This is the backbone of a pin lifter. It joins the chamber flange to a 21 mm square motor and guides a slider between them. Distances are from the motor's face.

- Flange: collar 20 mm outside, ending at 67 mm, with a 17.0 mm bore 6.3 mm deep. Permanent joint, 44 N.
- Motor: pilot 14.95 x 2 mm; four M2 x 12 screws on a 16 mm square, 3 mm into the motor. Heads are 3.8 mm across and come from the flange's end.
- Slider: 14.4 mm, on a 14.88 mm ring, 25 mm travel. At the rear stop its rear end is at 10 mm.
- Stop pin on the slider: 2.47 mm, pointing up, its axis between 18.5 and 43.5 mm. It takes 14 mN m and 44 N.
- Home sensor: two M3 screws, 8 mm apart, at 6 mm, on a flat 10.5 mm above the axis. They reach 4.5 mm below it.
- Slider's M3 locking screw: from below at 19.5 mm.
- 14 mm free below the axis.
- 1,500 a year.

I make tube and motor block in one piece of 304 stainless, turned from bar and then milled. One 15 mm bore guides the slider and also centres the motor, so screw and slider share an axis without any adjustment.

The 16.97 mm spigot fits the collar, with a narrow band beside it for a weld. The slot on top is 2.53 mm wide and 25 mm between its end centres, so its ends are the stops. A 3.4 mm hole underneath lets the locking screw through.

The motor screws decide the rear end. Their heads would foul a 20 mm tube by 0.6 mm, so the last 7 mm before the block is necked to 18.6 mm. The block's holes are 2.8 mm wide and set on a 16.4 mm square. Each screw can shift outward while its head passes the tube, then step in at the neck.

The sensor's M3 threads break into the bore, but behind the slider's travel.

CAD program (FreeCAD, mm):

```python
"""Tube, built along Z from the spigot's end, with Y up.

The motor's face is at z = 73; names ending in _X are stations from that face, negative toward the flange.
"""

import FreeCAD as App
import Part
from FreeCAD import Vector

STROKE = 25
OFF_STOP = 2.5  # the slider stands this far ahead of its rear stop
EDGE = 0.3
BOSS_T = 6
STEP_T = 3
PLATE_T = 3
COLLAR_L = 6.5
FLANGE_T = BOSS_T + STEP_T + PLATE_T
FLANGE_L = FLANGE_T + COLLAR_L
TUBE_D, TUBE_SEEN = 20, 51
SEAM_D, SEAM_W = 19.8, 1.6  # the band that takes the bead at the collar
BORE_D, SPIGOT_D = 15, 17  # one bore guides the slider and centres the motor
SPIGOT_L = 6
SNUG = 0.03
RUN = 0.06
FLAG_SEAT_D = 2.5  # the stop pin's seat in the slider; pin and slot widths follow from it
FLAG_SHANK_D = FLAG_SEAT_D - SNUG
SLOT_W = FLAG_SHANK_D + RUN
ACCESS_D = 3.4  # in the tube's underside, for the slider's dog screw
NECK_D, NECK_L, SQUARE_L = 18.6, 7, 9
BLOCK_L = NECK_L + SQUARE_L
TUBE_L = SPIGOT_L + TUBE_SEEN + BLOCK_L
BLOCK_HOLE_D = 2.8
BLOCK_HOLE_SQUARE = 16.4
FRAME, FRAME_R = 21, 2
COLLAR_T = 1.5
BELLOWS_LONGEST = 50
END_RING_L = 13
SLIDER_LOCK_AT = 4
SLIDER_PIN_AT = 2.5
SENSOR_PITCH = 8
TUBE_X = -TUBE_L
FLANGE_X = TUBE_X + SPIGOT_L - FLANGE_L
BELLOWS_X = FLANGE_X + END_RING_L
BELLOWS_L = BELLOWS_LONGEST - OFF_STOP
SLIDER_X = BELLOWS_X + BELLOWS_L + COLLAR_T
PIN_X = SLIDER_X + SLIDER_PIN_AT
SLOT_MID = PIN_X + OFF_STOP - STROKE / 2 - TUBE_X
ACCESS_AT = SLIDER_X + SLIDER_LOCK_AT - TUBE_X
SENSOR_SCREW_X = -6
CORNERS = ((1, 1), (-1, 1), (-1, -1), (1, -1))
BLOCK_HOLES = [(u * BLOCK_HOLE_SQUARE / 2, v * BLOCK_HOLE_SQUARE / 2) for u, v in CORNERS]
SENSOR_SCREWS = [u * SENSOR_PITCH / 2 for u in (1, -1)]
SENSOR_TAP_DEEP = 7.5


def cylinder(d, length, z):
    """A cylinder of diameter d on the axis, up from height z."""
    return Part.makeCylinder(d / 2, length, Vector(0, 0, z))


def cone(d1, d2, z):
    """A cone on the axis, EDGE high, from diameter d1 at height z to d2."""
    return Part.makeCone(d1 / 2, d2 / 2, EDGE, Vector(0, 0, z))


def slot(length, width, z):
    """A slot along Z, length between its end centres, cut up from the axis."""
    r, low, high = width / 2, z - length / 2, z + length / 2
    a, b = Vector(-r, 0, low), Vector(r, 0, low)
    c, d = Vector(r, 0, high), Vector(-r, 0, high)
    wire = Part.Wire([
        Part.Arc(a, Vector(0, 0, low - r), b).toShape(),
        Part.LineSegment(b, c).toShape(),
        Part.Arc(c, Vector(0, 0, high + r), d).toShape(),
        Part.LineSegment(d, a).toShape(),
    ])
    return Part.Face(wire).extrude(Vector(0, TUBE_D, 0))


spigot = SPIGOT_D - SNUG
seam_end = SPIGOT_L + SEAM_W / 2
tube_end = SPIGOT_L + TUBE_SEEN

block = Part.makeBox(FRAME, FRAME, SQUARE_L, Vector(-FRAME / 2, -FRAME / 2, TUBE_L - SQUARE_L))
block = block.makeFillet(FRAME_R / 2, [e for e in block.Edges if abs(e.Length - SQUARE_L) < 1e-6])

tube = cone(spigot - 2 * EDGE, spigot, 0).multiFuse([
    cylinder(spigot, SPIGOT_L - EDGE, EDGE),
    cylinder(SEAM_D, SEAM_W / 2 - EDGE, SPIGOT_L),
    cone(SEAM_D, TUBE_D, seam_end - EDGE),
    cylinder(TUBE_D, tube_end - seam_end, seam_end),
    cylinder(NECK_D, NECK_L, tube_end),
    block,
]).removeSplitter()

# the bore, with its chamfered ends
tube = tube.cut(cylinder(BORE_D, TUBE_L, 0))
tube = tube.cut(cone(BORE_D + 2 * EDGE, BORE_D, 0))
tube = tube.cut(cone(BORE_D, BORE_D + 2 * EDGE, TUBE_L - EDGE))

for x, y in BLOCK_HOLES:
    tube = tube.cut(Part.makeCylinder(BLOCK_HOLE_D / 2, SQUARE_L, Vector(x, y, TUBE_L - SQUARE_L)))

tube = tube.cut(slot(STROKE, SLOT_W, SLOT_MID))
tube = tube.cut(Part.makeCylinder(ACCESS_D / 2, TUBE_D, Vector(0, 0, ACCESS_AT), Vector(0, -1, 0)))

# the sensor's M3 holes break into the bore
for x in SENSOR_SCREWS:
    top = Vector(x, FRAME / 2, SENSOR_SCREW_X - TUBE_X)
    tube = tube.cut(Part.makeCylinder(3 / 2, SENSOR_TAP_DEEP, top, Vector(0, -1, 0)))

result = tube.removeSplitter()
Part.show(result)
```
